A stepper motor drives a turntable through a toothed belt, and it needs a mount on the steel deck. Datum: deck surface at the motor's axis, with x pointing away from the turntable.

The motor is a NEMA 17, 42.3 mm square, with four M3 threads on a 31 mm square, a 22 mm pilot 2 mm high and 24 mm of shaft. It stands shaft down. Its pinion fills z = 3.7 to 19.7, and the 6 mm belt leaves towards -x at z = 5 to 11. The deck has M4 threads at x = ±16, y = ±38, reached only from above. The belt is endless, so the motor must move at least 2 mm each way along x to tension it, with everything in place.

Motor torque is 0.26 N m on a 6.4 mm pinion radius, a belt pull of 41 N. Dry, indoors; 250 a year.

With the shaft pointing down, the motor has to stand on a bridge with the pinion beneath. I fold a hat section from 1.9 mm DC01, 56 mm long, with its top at z = 26. That leaves the shaft's end 2 mm above the deck and the pinion clear of the sheet. The hat is open at both ends, so the belt runs straight out.

The legs stand 50 mm apart inside, and the feet reach to y = ±45. The feet have slots 8.5 mm long for the M4 screws, which gives a little over 2 mm each way. They lie outside the motor's body, so the belt can be tensioned from above with the motor on. The top is slotted for the motor's screws too, but those are hidden once the mount is down.

The 41 N pull acts low, between the four foot screws. The part is laser cut, folded, tumbled and zinc plated.

The part in CadQuery (millimetres):

```python
"""Motor mount."""

import cadquery as cq

GT = 1.9  # sheet thickness
BRIDGE_H = 26
LENGTH = 56
HALF = 25

# sheet folded square, with an inner bend radius of one thickness
profile = [
    (-HALF - 20, 0),
    (-HALF, 0),
    (-HALF, BRIDGE_H - GT),
    (HALF, BRIDGE_H - GT),
    (HALF, 0),
    (HALF + 20, 0),
    (HALF + 20, GT),
    (HALF + GT, GT),
    (HALF + GT, BRIDGE_H),
    (-HALF - GT, BRIDGE_H),
    (-HALF - GT, GT),
    (-HALF - 20, GT),
]


def bends(*heights):
    """Picks the bend edges at the given heights, leaving out the ends of the feet."""
    return lambda e: abs(e.Center().y) < HALF + 5 and any(
        abs(e.Center().z - z) < 0.01 for z in heights
    )


piece = (
    cq.Workplane("YZ")
    .polyline(profile)
    .close()
    .extrude(LENGTH / 2, both=True)
    .edges("|X")
    .filter(bends(0, BRIDGE_H))
    .fillet(2 * GT)
    .edges("|X")
    .filter(bends(GT, BRIDGE_H - GT))
    .fillet(GT)
)

# slots for the motor's pilot and screws, hidden once the mount is down
piece = (
    piece.copyWorkplane(cq.Workplane("XY", origin=(0, 0, BRIDGE_H)))
    .slot2D(26.5, 22.5)
    .cutBlind(-3)
    .copyWorkplane(cq.Workplane("XY", origin=(0, 0, BRIDGE_H)))
    .rarray(31, 31, 2, 2)
    .slot2D(7.4, 3.4)
    .cutBlind(-3)
)

# the belt is tensioned from above
piece = (
    piece.copyWorkplane(cq.Workplane("XY", origin=(0, 0, GT)))
    .rarray(32, 76, 2, 2)
    .slot2D(8.5, 4.5)
    .cutBlind(-3)
)

result = piece
```
